The rear door of a cleaning robot must lift off without unplugging anything, so the controls that show through it need a mount of their own on the floor plate. Heights are from the plate's top, x from the robot's centre line, depth forward from the door's inner face.

- Key switch, 22 mm neck: x 220, height 170.
- Charging socket, 30 mm neck: x 220, height 110.
- Ultrasonic sensor, 15 mm body: x 235, height 45.
- The door has holes with at least 2 mm of play round each flange.
- The plate, 4 mm thick, has two 4.5 mm holes at x 207 and 243, depth 26.5. Screws come from below.
- The door's bevelled corner cuts in from x 261 at height 80 to x 244 at height 192.
- Another unit on the plate begins at depth 48.
- Load: 100 N as the charging plug is pushed in.
- 400 a year.

Three fittings in one upright plane and two screws in a level one make this an angle bracket. It is laser-cut from 4 mm S235, bent once and zinc-plated.

The upright is 60 mm wide and 192 mm high and stands 0.5 mm behind the door, so the flanges reach into its holes. The upper outer corner is cut off at a slant to clear the door's bevel. The foot runs 36 mm forward and ends short of the next unit. Its two holes are tapped M4, so the screws from below need no nuts.

The plug's push sets the thickness: 100 N × 110 mm = 11 N m. At the foot's screw holes the section is (60 − 8) × 4² / 6 = 139 mm³, which gives 79 MPa against 235. Foot and upright together give way by about 1.2 mm at the socket, so the plug meets a firm seat.

The cut-outs are 22.5, 30.5 and 15.5 mm, each 0.5 mm wider than the neck or body that it takes. A 15 mm hole would leave the sensor's 15 mm body no play, and the zinc would narrow it further.

The model, in FreeCAD:

```python
"""Service panel, placed as in the robot: x as in the brief; y points to the rear, with the door's inner face at 355;
z counts from the ground, with the floor plate's top at 300."""

import math
import FreeCAD as App
import Part
from FreeCAD import Vector

WALL = 3
PANEL_HOLE = 22.5
DOOR_Y = 358
SERVICE_X = (195, 255)
SERVICE_Y = DOOR_Y - WALL - 0.5
SERVICE_T = 4
SERVICE_FOOT = 36
SOCKET_D = 30
PAN_Z, PAN_T = 296, 4
PAN_TOP = PAN_Z + PAN_T
Y, Z = Vector(0, 1, 0), Vector(0, 0, 1)


def bore(piece, places, axis, d, depth):
    """Plain holes in the piece, down from each place."""
    return piece.cut([Part.makeCylinder(d / 2, depth, p, -axis) for p in places])


REAR_SONAR_AT = Vector(235, SERVICE_Y, 345)
KEY_AT, SOCKET_AT = (Vector(220, SERVICE_Y, z) for z in (470, 410))
SERVICE_SCREWS = [Vector(x, SERVICE_Y - SERVICE_FOOT + 10, PAN_Z) for x in (SERVICE_X[0] + 12, SERVICE_X[1] - 12)]


def rear_bracket(top):
    """An angle on the floor plate, close behind the door."""
    inner, outer = SERVICE_X
    t = SERVICE_T
    r = 2 * t  # outside of the bend; the inside has radius t
    front = SERVICE_Y - SERVICE_FOOT
    bend_y, bend_z = SERVICE_Y - r, PAN_TOP + r

    def point(y, z):
        return Vector(inner, y, z)

    def on_bend(radius):
        k = radius * math.sqrt(0.5)
        return point(bend_y + k, bend_z - k)

    profile = Part.Wire([
        Part.LineSegment(point(front, PAN_TOP), point(bend_y, PAN_TOP)).toShape(),
        Part.Arc(point(bend_y, PAN_TOP), on_bend(r), point(SERVICE_Y, bend_z)).toShape(),
        Part.LineSegment(point(SERVICE_Y, bend_z), point(SERVICE_Y, top)).toShape(),
        Part.LineSegment(point(SERVICE_Y, top), point(SERVICE_Y - t, top)).toShape(),
        Part.LineSegment(point(SERVICE_Y - t, top), point(SERVICE_Y - t, bend_z)).toShape(),
        Part.Arc(point(SERVICE_Y - t, bend_z), on_bend(t), point(bend_y, PAN_TOP + t)).toShape(),
        Part.LineSegment(point(bend_y, PAN_TOP + t), point(front, PAN_TOP + t)).toShape(),
        Part.LineSegment(point(front, PAN_TOP + t), point(front, PAN_TOP)).toShape(),
    ])
    bracket = Part.Face(profile).extrude(Vector(outer - inner, 0, 0))
    return bore(bracket, SERVICE_SCREWS, -Z, 4, PAN_T + SERVICE_T)


top, outer = KEY_AT.z + 22, SERVICE_X[1]
panel = rear_bracket(top)

corner = Part.makePolygon([Vector(x, DOOR_Y, z) for x, z in ((outer, 380), (outer, top), (outer - 15, top), (outer, 380))])
panel = panel.cut(Part.Face(corner).extrude(Vector(0, -20, 0)))  # clears the door's corner

for place, d in ((REAR_SONAR_AT, 15.5), (KEY_AT, PANEL_HOLE), (SOCKET_AT, SOCKET_D + 0.5)):
    panel = bore(panel, [place], Y, d, SERVICE_T)

result = panel.removeSplitter()
Part.show(result)
```
